This link joins the upper-arm roll joint to the elbow pitch joint of a right-hand robot arm. Datum: centre of the elbow seam, y along the elbow axis into the link, z toward the shoulder.

The elbow drive, 96 mm in diameter, enters along y and stops at y = 49. It has a 3 mm dowel at 43 mm radius, on the +z side, and six M4 threads on an 88 mm circle, the first 30° from the dowel. Electronics up to 78 mm across follow behind it.

The roll joint's axis runs along z through x = 20, y = 30, with its seam at z = 190. Its 96 mm output disc enters 45 mm and has eight radial M4 threads 40 mm from the seam, the first 22.5° from the y direction.

The link ends 2.5 mm short of the middle of each seam. A two-pin gauge sets each joint's zero: it needs 2 mm holes, 2 mm deep, 14 mm from the middle of the seam, on the +x and -x sides of both ends.

A teardrop cover closes the barrel at y = 64: radius 52 mm, tail radius 30 mm with its centre 52 mm away, turned 7° toward +x. Its seat rises 8° toward the tail. Its three M3 threads lie 6 mm inside that outline: one opposite the tail, and two round the tail's end, 55° to either side.

Each joint peaks at 85 N m; the roll end also sees 75 N m of static bending. Wires pass between the joints. Make 50 a year.

Two bores at right angles, 20 mm out of line, with a wire passage between them: the inside turns a corner behind both seats, where no cutter reaches. A sand casting in A356 with one core gives that room, and 50 a year suit a simple pattern.

Walls are 3.5 mm as cast and 4 mm round the machined 96 mm seats, so both ends are 104 mm across. Only the two joint ends and the cover's seat are machined.

In the barrel an inner ledge 8 mm wide carries six axial M4, driven from the cover's side. At 85 N m each takes 85 / (6 × 0.044) = 320 N, and the dowel fixes the angle. The tube end has only a 3 mm stop, because its eight countersunk M4 come in radially.

Between them an oval tube drifts sideways by the 20 mm offset in a smooth curve. Three bosses inside the cover's seat take the M3 threads, 7 mm deep; an M3 × 10 reaches 6.2 mm in through the cover and its gasket. Opposite the tail there is only 8.5 mm of metal above the drive's mounting face: a thread 8 mm deep needs a 9 mm core hole, which breaks through it by 0.5 mm. The 8 mm core hole leaves 0.5 mm. Finish that hole with a flat-bottomed drill, as a common drill's point goes 0.75 mm deeper, and set its screw in sealing thread locker, since so thin a cast skin can be porous.

The part in build123d (millimetres):

```python
"""Elbow right."""

import functools
import math
from types import SimpleNamespace as Sizes
from build123d import *

ELBOW_OFFSET = 20
SEAM = 2.5  # each link ends this far from the middle of the seam
MOTOR_DEPTH, OUTPUT_DEPTH = 49, 45  # the cartridge's two mounting faces
RADIAL_Z = 40
SEAT_WALL = 4  # link wall round the cartridge
WALL = 3.5  # cast wall
LEDGE = 5  # thickness of the inner flange that the cartridge stops on; in a barrel, under the spot faces
LEDGE_WIDE, STOP_WIDE = 8, 3  # that flange in a pitch barrel and in a roll tube
BOLT_INSET = 4  # axial link screws, from the seat
RADIAL_SCREWS = {63: 12, 52: 8}  # in each ring, by the link's radius
AXIAL_ANGLES = range(30, 360, 60)
SPOT_D, SPOT_DEEP = 8.5, 1  # spot faces under those screws
CLOCK_PIN = 3
CLOCK_INSET = 5
MASTER_D, MASTER_DEEP, MASTER_Z, MASTER_ANGLES = 2, 2, 14, (90, 270)  # a two-pin gauge drops into these across a seam at the joint's zero
MOUTH = 1
PRESS = 0.02  # off the diameter of holes that hold a pin or a tube
CLEAR = {2: 2.4, 2.5: 2.9, 3: 3.4, 4: 4.5, 5: 5.5, 6: 6.6, 8: 9}
PITCH = {2: 0.4, 2.5: 0.45, 3: 0.5, 4: 0.7, 5: 0.8, 6: 1, 8: 1.25, 10: 1, 16: 2, 20: 1.5}  # M10 and M20 are fine threads
SINK = {3: 6.72, 4: 8.96}  # ISO 10642 heads
BOSS_R = 4.5
BOSS_INSET = 6
CAP_THREAD = 7  # opposite the tail, the flat-bottomed core hole stops 0.5 short of the drive's mounting face
SKEW = 7  # at the elbow, the caps' tails turn this far to follow the offset tubes
BIG_DROP = Sizes(r=63, tail_r=34, tail_z=62, tilt=0)  # teardrop outline of a cap, and the slope of its seat
SMALL_DROP = Sizes(r=52, tail_r=30, tail_z=52, tilt=8)
WRIST_DROP = Sizes(r=52, tail_r=34, tail_z=52, tilt=0)
SHOULDER_CAP = Sizes(drop=BIG_DROP, high=14, slope=0, full=7)  # height and slope of the crown, and how full its shoulder is
UPPER_ARM_CAP = Sizes(drop=BIG_DROP, high=20, slope=-7, full=3)
ELBOW_CAP = Sizes(drop=SMALL_DROP, high=32, slope=-3, full=3.2)
FOREARM_CAP = Sizes(drop=SMALL_DROP, high=8, slope=7, full=4)
SHOULDER = Sizes(cap=SHOULDER_CAP, rim=82, roll=(0, 30, 210), roll_r=63, pitch_depth=MOTOR_DEPTH, roll_depth=OUTPUT_DEPTH,
                 rows=[(0, 59, 16, 74, 0), (64, 58, 5, 77, 0), (100, 59, -14, 80, 0), (130, 61, -27, 87, 0), (162, 63, -33, 93, 0)])
UPPER_ARM = Sizes(cap=UPPER_ARM_CAP, rim=86, roll=(0, 35, 205), roll_r=52, pitch_depth=OUTPUT_DEPTH, roll_depth=MOTOR_DEPTH,
                  rows=[(0, 59, 14, 80, 0), (64, 55, 5, 82, 0), (96, 52, -8, 84, 0), (124, 52, -14, 86, 0), (150, 52, -17, 87, 0)])
ELBOW = Sizes(cap=ELBOW_CAP, rim=64, roll=(-ELBOW_OFFSET, 30, 190), roll_r=52, pitch_depth=MOTOR_DEPTH, roll_depth=OUTPUT_DEPTH,
              rows=[(0, 49, 14, 61, 0), (53, 47, 5, 68, 0.35), (84, 47, -8, 73, 0.6), (112, 49, -16, 78, 0.85), (138, 52, -22, 82, 1)])
FOREARM = Sizes(cap=FOREARM_CAP, rim=60, roll=(-ELBOW_OFFSET, 25, 195), roll_r=52, pitch_depth=OUTPUT_DEPTH, roll_depth=MOTOR_DEPTH,
                rows=[(0, 49, 14, 57, 0), (53, 48, 5, 64, 0.35), (84, 48, -12, 69, 0.62), (112, 50, -22, 74, 0.9), (140, 52, -27, 77, 1)])
OUTER_FOREARM = Sizes(cap=FOREARM_CAP, rim=60, roll=(0, 30, 190), roll_r=52, pitch_depth=OUTPUT_DEPTH, roll_depth=OUTPUT_DEPTH,
                      rows=[(0, 49, 14, 57, 0), (53, 45, 5, 63, 0), (84, 45, -6, 69, 0), (112, 48, -15, 76, 0), (144, 52, -22, 82, 0)])
UP = (Align.CENTER, Align.CENTER, Align.MIN)
BARREL = Plane((0, 0, 0), (0, 0, 1), (0, 1, 0))  # a pitch barrel's frame: z toward the cap, x toward the tube


def sin(degrees):
    return math.sin(math.radians(degrees))


def cos(degrees):
    return math.cos(math.radians(degrees))


def tan(degrees):
    return math.tan(math.radians(degrees))


def circle_of(diameter, angles, start=0):
    """Points on a bolt circle; angles is a list of them, or their number."""
    angles = [start + 360 * k / angles for k in range(angles)] if isinstance(angles, int) else angles
    return [(diameter / 2 * cos(a), diameter / 2 * sin(a)) for a in angles]


def broken(corners):
    """An outline whose corners (u, v, size) are chamfered."""
    points = []
    for k, corner in enumerate(corners):
        if len(corner) == 2:
            points.append(corner)
            continue
        for other in (corners[k - 1], corners[(k + 1) % len(corners)]):
            share = corner[2] / math.dist(corner[:2], other[:2])
            points.append((corner[0] + (other[0] - corner[0]) * share, corner[1] + (other[1] - corner[1]) * share))
    return points


def outline(corners, plane=Plane.XY, radius=0):
    with BuildSketch(plane) as sketch:
        with BuildLine():
            Polyline(*broken(corners), close=True)
        make_face()
        if radius:
            fillet(sketch.vertices(), radius)
    return sketch.sketch


def turned(corners):
    """The solid of a half section (radius, z)."""
    with BuildPart() as part:
        revolve(outline(corners, Plane.XZ), Axis.Z)
    return part.part


def ring_section(bore, outside, low, high, edge=0):
    corners = [(bore / 2, low), (outside / 2, low), (outside / 2, high), (bore / 2, high)]
    return [(*c, edge) for c in corners] if edge else corners


def drill(places, diameter, depth, sink=0):
    """Holes down the -z of each place, in the part being built."""
    r = diameter / 2
    mouth = [(r, r - sink / 2), (sink / 2, 0), (sink / 2, 1), (0, 1)] if sink else [(r, 1), (0, 1)]
    with Locations(*places):
        add(turned([(0, -depth), (r, -depth), *mouth]), mode=Mode.SUBTRACT)


def tap(places, size, depth):
    """Blind threads, each with two pitches of core hole under it."""
    r, core, floor = size / 2, round(size - PITCH[size], 1) / 2, depth + 2 * PITCH[size]
    with Locations(*places):
        add(turned([(0, -floor), (core, -floor), (core, -depth), (r, -depth), (r, 1), (0, 1)]), mode=Mode.SUBTRACT)


def on_top(points, z):
    return [Pos(x, y, z) for x, y in points]


def around(radius, z, angles):
    return [Rot(0, 0, a) * Pos(radius, 0, z) * Rot(0, 90, 0) for a in angles]


def screw_ring(r, z=RADIAL_Z, inset=0):
    """The radial screws of a link of outer radius r."""
    count = RADIAL_SCREWS[r]
    return around(r - inset, z, [360 * (k + 0.5) / count for k in range(count)])


def within(frame, places):
    return [frame * place for place in places]


def eased(rows, count=16):
    """Rows at even steps, on curves through the given ones that never overshoot."""
    rates = [[(v - u) / (b[0] - a[0]) for u, v in zip(a, b)] for a, b in zip(rows, rows[1:])]
    slopes = [rates[0], *([2 * p * q / (p + q) if p * q > 0 else 0 for p, q in zip(a, b)] for a, b in zip(rates, rates[1:])), rates[-1]]
    result = []
    for i in range(count):
        z = rows[0][0] + (rows[-1][0] - rows[0][0]) * i / (count - 1)
        k = max(j for j in range(len(rows) - 1) if rows[j][0] <= z)
        h = rows[k + 1][0] - rows[k][0]
        t = (z - rows[k][0]) / h
        result.append([(1 + 2 * t) * (1 - t) ** 2 * a + t * (1 - t) ** 2 * h * p + t * t * (3 - 2 * t) * b + t * t * (t - 1) * h * q
                       for a, b, p, q in zip(rows[k], rows[k + 1], slopes[k], slopes[k + 1])])
    return result


def lofted_tube(rows, wall=0):
    """A smooth tube along z through oval rows (z, half width, y0, y1, x); with a wall, the room inside it."""
    rows, wires = eased(rows), []
    for k, (z, half, y0, y1, x) in enumerate(rows):
        a, b = rows[max(k - 1, 0)], rows[min(k + 1, len(rows) - 1)]
        y0, y1 = (y + way * wall * math.hypot(1, (b[i] - a[i]) / (b[0] - a[0])) for y, way, i in ((y0, 1, 2), (y1, -1, 3)))
        points = [Vector(x + (half - wall) * sin(t), (y0 + y1) / 2 - (y1 - y0) / 2 * cos(t), z) for t in range(0, 360, 20)]
        wires.append(Wire([Edge.make_spline(points, periodic=True, parameters=list(range(len(points) + 1)))]))
    return Solid.make_loft(wires)


def teardrop(drop, inset=0, plane=Plane.XY):
    r, tail = drop.r - inset, drop.tail_r - inset
    flank = math.degrees(math.acos((r - tail) / drop.tail_z))
    a, b = (r * cos(flank), r * sin(flank)), (drop.tail_z + tail * cos(flank), tail * sin(flank))
    with BuildSketch(plane) as sketch:
        with BuildLine():
            ThreePointArc(a, (-r, 0), (a[0], -a[1]))
            Line((a[0], -a[1]), (b[0], -b[1]))
            ThreePointArc((b[0], -b[1]), (drop.tail_z + tail, 0), b)
            Line(b, a)
        make_face()
    return sketch.sketch


def cap_screws(drop):
    """Where a cap is screwed down, in the barrel's frame."""
    if drop is WRIST_DROP:
        return circle_of(2 * (drop.r - BOSS_INSET), 3, 60)
    return [(BOSS_INSET - drop.r, 0), *((drop.tail_z + x, y) for x, y in circle_of(2 * (drop.tail_r - BOSS_INSET), (-55, 55)))]


def head_plane(link, hand=1):
    """The barrel's frame, turned so that the cap's tail lies on the tube."""
    return Plane(Rot(0, -SKEW * hand * bool(link.roll[0]), 0) * BARREL.location)


def rim_plane(drop, height):
    return Plane((0, 0, height), (cos(drop.tilt), 0, sin(drop.tilt)), (-sin(drop.tilt), 0, cos(drop.tilt)))


def roll_plane(link, hand=1):
    """The frame of a link's roll seam: z runs into the tube."""
    return Plane((hand * link.roll[0], *link.roll[1:]), (0, 1, 0), (0, 0, -1))


def tube_rows(link, end):
    rows = [(*row[:4], row[4] * link.roll[0]) for row in link.rows]
    return [*rows, (end, *rows[-1][1:])] if end > rows[-1][0] + 5 else [*rows[:-1], (end, *rows[-1][1:])]


def link_head(drop, rim, low, inset=0):
    """The teardrop under a cap, from low up to its seat."""
    with BuildPart() as head:
        extrude(teardrop(drop, inset, Plane.XY.offset(low)), rim + drop.r - low)
        split(bisect_by=rim_plane(drop, rim), keep=Keep.BOTTOM)
    return head.part


def seat_section(r, depth, ledge):
    """The machined seat for a cartridge in a link of outer radius r."""
    seat = r - SEAT_WALL
    return [(0, 0), (seat + MOUTH, 0), (seat + MOUTH, SEAM), (seat, SEAM + MOUTH), (seat, depth), (seat - ledge, depth), (seat - ledge, depth + LEDGE + 2), (0, depth + LEDGE + 2)]


def axial_screws(r):
    return circle_of(2 * (r - SEAT_WALL - BOLT_INSET), AXIAL_ANGLES)


def clock_pin(r):
    return [(r - SEAT_WALL - CLOCK_INSET, 0)]


def master_holes(mouth, r):
    return within(mouth, around(r, MASTER_Z, MASTER_ANGLES))


def link_skin(link, stock=0):
    """A link's outer body; stock is what the casting has more on its three faces."""
    drop = link.cap.drop
    with BuildPart() as skin:
        with Locations(head_plane(link)):
            add(turned(ring_section(0, 2 * drop.r, SEAM - stock, OUTPUT_DEPTH)))
            add(link_head(drop, link.rim + stock, (link.rows[0][2] + link.rows[0][3]) / 2 - 6))
        add(lofted_tube(tube_rows(link, link.roll[2] - SEAM + stock)))
    return skin.part


def ledge_section(r, depth):
    """A barrel's inner flange as it is cast."""
    return ring_section(2 * (r - SEAT_WALL - LEDGE_WIDE - 2), 2 * r - 2, depth - 3, depth + LEDGE + SPOT_DEEP)


def leave_ledge(plane, drop, rim, depth, high):
    """Takes a barrel's inner flange and the cap's screw bosses out of the room being built."""
    with Locations(plane):
        add(turned(ledge_section(drop.r, depth)), mode=Mode.SUBTRACT)
        for x, y in cap_screws(drop):
            low = depth + LEDGE if x < drop.r else rim + x * tan(drop.tilt) - 12
            with Locations((x, y, low)):
                Cylinder(BOSS_R, rim + x * tan(drop.tilt) + high - low, align=UP, mode=Mode.SUBTRACT)


def bore_barrel(plane, r, depth):
    """Cuts a barrel's seat and its holes in the casting being built."""
    add(plane * turned(seat_section(r, depth, LEDGE_WIDE)), mode=Mode.SUBTRACT)
    with Locations(*[plane.location * p for p in on_top(axial_screws(r), depth + LEDGE)]):
        add(turned([(0, -LEDGE - 1), (CLEAR[4] / 2, -LEDGE - 1), (CLEAR[4] / 2, 0), (SPOT_D / 2, 0), (SPOT_D / 2, 2 * SPOT_DEEP), (0, 2 * SPOT_DEEP)]), mode=Mode.SUBTRACT)
    drill(within(plane.location, on_top(clock_pin(r), depth + LEDGE + SPOT_DEEP)), CLOCK_PIN - PRESS, LEDGE + SPOT_DEEP)
    drill(master_holes(plane.location, r), MASTER_D, MASTER_DEEP)


def bore_tube(plane, r, depth):
    """Cuts a roll tube's seat and its holes in the casting being built."""
    add(plane * turned(seat_section(r, depth, STOP_WIDE)), mode=Mode.SUBTRACT)
    drill(within(plane.location, screw_ring(r)), CLEAR[4], SEAT_WALL + 1, SINK[4])
    drill(master_holes(plane.location, r), MASTER_D, MASTER_DEEP)


def cap_threads(plane, drop, rim):
    return [plane.location * Pos(x, y, rim + x * tan(drop.tilt)) for x, y in cap_screws(drop)]


def link_room(link, past=1):
    """The cored room of a link."""
    with BuildPart() as room:
        add(lofted_tube(tube_rows(link, link.roll[2] - link.roll_depth - LEDGE), WALL))
        add(head_plane(link) * link_head(link.cap.drop, link.rim + past, link.pitch_depth + 2, WALL))
        leave_ledge(head_plane(link), link.cap.drop, link.rim, link.pitch_depth, past + 1)
    return room.part


@functools.cache
def cast_link(name):
    link = LINKS[name]
    with BuildPart() as casting:
        add(link_skin(link))
        add(link_room(link), mode=Mode.SUBTRACT)
        bore_barrel(BARREL, link.cap.drop.r, link.pitch_depth)
        bore_tube(roll_plane(link), link.roll_r, link.roll_depth)
        tap(cap_threads(head_plane(link), link.cap.drop, link.rim), 3, CAP_THREAD)
    return casting.part


LINKS = {"Shoulder": SHOULDER, "Upper arm": UPPER_ARM, "Elbow": ELBOW, "Forearm": FOREARM, "Outer forearm": OUTER_FOREARM}
casting = cast_link("Elbow")

with BuildPart() as twin:
    mirror(casting, Plane.YZ)

result = twin.part
```
